- Passes the force of a ball screw from its nut up to a fixed head plate, while a gripper slides below that plate.
- Datum: the screw's axis. The head plate's underside is 86 mm above it, with four M6 screws.
- In between is the gripper's deck, from 35 to 50 mm above the axis, with a slot 70 mm wide along the travel.
- Nut: 28 mm body, flange screws M5 on a 38 mm circle, three on each side at 45 degrees. It must be free to centre itself before tightening.
- Buffers of 20 mm diameter, 35 mm left and right of the axis, meet the bracket at both ends. Their faces are 345 mm apart; at least 300 mm of travel is needed.
- Peak force 2,800 N either way; 40 a year.

The shape is an upside-down T with a foot. A 60 mm web passes the deck's slot with 5 mm to spare on each side. Below the deck it widens to 90 mm, so that both buffers land fully on it. The inner corners have an 11 mm radius, for a stout cutter.

The web is 25 mm thick, which leaves 320 mm of travel. The web's worst section is just under the foot, 71 mm from the axis: 2,800 x 71 / 6,250 = 32 MPa, easy for 6061. The foot is 15 mm thick and 70 mm long, because the force tries to pry it off. The worst screw sees about 3.6 kN. The foot is also the most stressed spot of the bracket: when the force points from the web toward the screws, all the bending passes through it. Across the two screw holes nearer the web, 46.8 mm of its width are left: 2,800 x 78.5 / 1,755 = 125 MPa. 6061-T6 yields at about 240 MPa, so the foot holds with a factor of 1.9.

The nut's bore is 28.5 mm, so the nut can find its own centre. Web and foot are milled from one block, which leaves no joint in the force's path.

The model, in OpenSCAD:

```openscad
// Reach bracket. Holds the reach nut on its z axis; the foot faces +y.

$fn = 96;
eps = 0.01;

M5_PITCH = 0.8;
M6_CLEARANCE = 6.6;
LEAD_IN = 0.5;
GUIDE_H = 36;
DECK_Z = 15;
REACH_DROP = 35;
REACH_NUT_D = 28;
REACH_NUT_CIRCLE = 38;
NUT_FLOAT = 0.25;  // the reach nut centres itself on its screw before it is tightened
DRIVER = [60, 115, 25];
DRIVER_FOOT = [15, 70];
DRIVER_HOLES = [for (x = [-20, 20], z = [40, 60]) [x, z]];
DRIVER_HEAD = [90, 45];  // the wide end that meets the buffers
DRIVER_FILLET = 11;
REACH_NUT_ANGLES = [for (side = [0, 180], a = [-45, 0, 45]) side + a];

top = GUIDE_H + DECK_Z + REACH_DROP;

module outline() {
    // rounds only the inner corners, where the head meets the arm
    offset(r = -DRIVER_FILLET) offset(delta = DRIVER_FILLET)
        translate([0, top - DRIVER.y]) {
            translate([-DRIVER.x / 2, 0]) square([DRIVER.x, DRIVER.y]);
            translate([-DRIVER_HEAD[0] / 2, 0]) square(DRIVER_HEAD);
        }
}

module foot() {
    translate([-DRIVER.x / 2, top - DRIVER_FOOT[0], 0])
        cube([DRIVER.x, DRIVER_FOOT[0], DRIVER_FOOT[1]]);
}

module nut_bore(d) {
    translate([0, 0, -eps]) {
        cylinder(d = d, h = DRIVER.z + 2 * eps);
        cylinder(r1 = d / 2 + LEAD_IN + eps, r2 = d / 2, h = LEAD_IN + eps);
    }
}

// A thread of that depth; the core hole goes three pitches further.
module tapped_blind(m, depth, pitch) {
    translate([0, 0, -eps]) {
        cylinder(d = m, h = depth + eps);
        cylinder(d = m - pitch, h = depth + 3 * pitch + eps);
    }
}

difference() {
    union() {
        linear_extrude(DRIVER.z) outline();
        foot();
    }

    nut_bore(REACH_NUT_D + 2 * NUT_FLOAT);

    for (a = REACH_NUT_ANGLES)
        rotate([0, 0, a]) translate([REACH_NUT_CIRCLE / 2, 0, 0])
            tapped_blind(5, 12, M5_PITCH);

    for (p = DRIVER_HOLES)
        translate([p[0], top + eps, p[1]]) rotate([90, 0, 0])
            cylinder(d = M6_CLEARANCE, h = DRIVER_FOOT[0] + 2 * eps);
}
```
